The swaying tail of an animatronic animal turns on a vertical 15 mm shaft, and this part carries the shaft's lower end and the tail's motor. Seen from that shaft, two upright pipes of 26.9 mm stand 184 mm ahead and 90 to each side. The motor's 10 mm shaft points down, 116.6 ahead and 16.7 left, with three M5 screws on a 44 mm circle, driven from below. Two 14 mm stop posts stand 27.6 ahead and 36.4 to each side. A second support holds the shaft 92 mm higher. Its dry bush is 17 mm outside with a 23 mm flange, and carries the tail's weight of 27 N. A visitor's hand adds 150 N down at the tail tip, or 1.8 kN sideways on a post. One per figure, 20 figures a year.

Reach is the problem here: the shaft hangs 184 mm behind the only solid support. A 5 mm S235 plate, laser-cut and welded between the pipes, spans it. The tail's 27 N and the hand's 150 N make about 21 N m at the motor's hole, where roughly 85 mm of plate is left between the holes. That is about 60 MPa; the tipping moment goes into the two supports as a pair of sideways forces.

So the outline starts 168 mm wide at the pipes, with scallops for them, and tapers to about 94 mm at the posts, which leaves about 3 mm beside each for its weld. It ends in a blunt nose only 16 mm behind the shaft.

The bush's 17 mm hole is reamed after welding, in line with the upper support. Weld shrinkage would otherwise tilt the two bushes and bind the shaft. Motor holes are plain clearance, reached from below.

CAD program (CadQuery, mm):

```python
"""Tail deck. The tail's shaft stands at x = 740, y = 0; x runs toward the tail, y to the animal's right, and z up from the plate's underside."""

import math
import cadquery as cq

CRANK_BORE = 10
LEG_Y = 90
JOINT_MOTOR = (64, 32, 8, 44, 5, 50, 24, 27, 40, 115, CRANK_BORE, 26)
MOTOR_BOSS_ANGLES = (90, 210, 330)
TAIL_MOTOR_TURN = 165
PIPE_D = 26.9
PLATE_T = 5
HIP_X = 556
CRANK = 25
LINK = 100
ROCKER = 67
SWING, OVERRUN = 21.5, 2.5  # to each side of mid-stroke, and from there to the post
POST_D, POST_REACH = 14, 40
SHAFT_D = 15
HUB = 30
BUSH_WALL = 1
TAIL_BUSH_D = SHAFT_D + 2 * BUSH_WALL
DECK_Y = 84
DECK_EAR = 24
TAIL_X = 740
TAIL_ROCKER_MID = 130
STAY_Y = 46
STAY_TIP = (16, 12)
CLEARANCE = {3: 3.4, 4: 4.5, 5: 5.5, 6: 6.6, 8: 9, 10: 11}


def polar(length, angle):
    return cq.Vector(length * math.cos(math.radians(angle)), length * math.sin(math.radians(angle)), 0)


def crank_centre(axis_x, middle, hand):
    """Crank centre of a centred crank and rocker."""
    centre = cq.Vector(axis_x, 0, 0) + polar(math.sqrt(ROCKER ** 2 - CRANK ** 2), middle) + polar(LINK, middle + 90 * hand)
    return cq.Vector(round(centre.x, 1), round(centre.y, 1), 0)


def posts(axis_x, middle):
    """Where the two posts stand that an arm meets when it is pushed past its swing; in mid-stroke it points forward, turned so far."""
    places = []
    for side in (-1, 1):
        angle = middle + side * (SWING + OVERRUN)
        places.append(cq.Vector(axis_x, 0, 0) - polar(POST_REACH, angle) - polar(side * (HUB + POST_D) / 2, angle + 90))
    return places


TAIL_CENTRE, TAIL_POSTS = crank_centre(TAIL_X, TAIL_ROCKER_MID, 1), posts(TAIL_X, 0)


def motor_bolts(motor, centre, turn):
    """The motor hangs face down, so its boss angles run clockwise from above."""
    return [centre + polar(motor[3] / 2, turn - angle) for angle in MOTOR_BOSS_ANGLES]


TAIL_NOSE = [(round(TAIL_POSTS[0].x + POST_D), -STAY_Y), (TAIL_X + STAY_TIP[0], -STAY_TIP[1])]


def both_sides(half):
    return [*half, *((x, -y) for x, y in half[::-1])]


def deck(half, leg_x, centre, turn):
    """A plate that is welded between two leg tubes, with a gearmotor on it."""
    return (
        cq.Workplane("XY")
        .polyline(both_sides(half))
        .close()
        .extrude(PLATE_T)
        .edges("|Z")
        .fillet(6)
        .faces(">Z")
        .workplane(origin=(0, 0, PLATE_T))
        .pushPoints([(leg_x, -LEG_Y), (leg_x, LEG_Y)])
        .hole(PIPE_D + 0.2)
        .pushPoints([centre])
        .hole(CRANK_BORE + 4)
        .pushPoints(motor_bolts(JOINT_MOTOR, centre, turn))
        .hole(CLEARANCE[5])
    )


half = [(HIP_X - DECK_EAR, -DECK_Y), (HIP_X + DECK_EAR, -DECK_Y), (HIP_X + 3 * DECK_EAR, -STAY_Y - 6), *TAIL_NOSE]
plate = (
    deck(half, HIP_X, TAIL_CENTRE, TAIL_MOTOR_TURN)
    .pushPoints([(TAIL_X, 0)])
    .hole(TAIL_BUSH_D)
)

result = plate
```
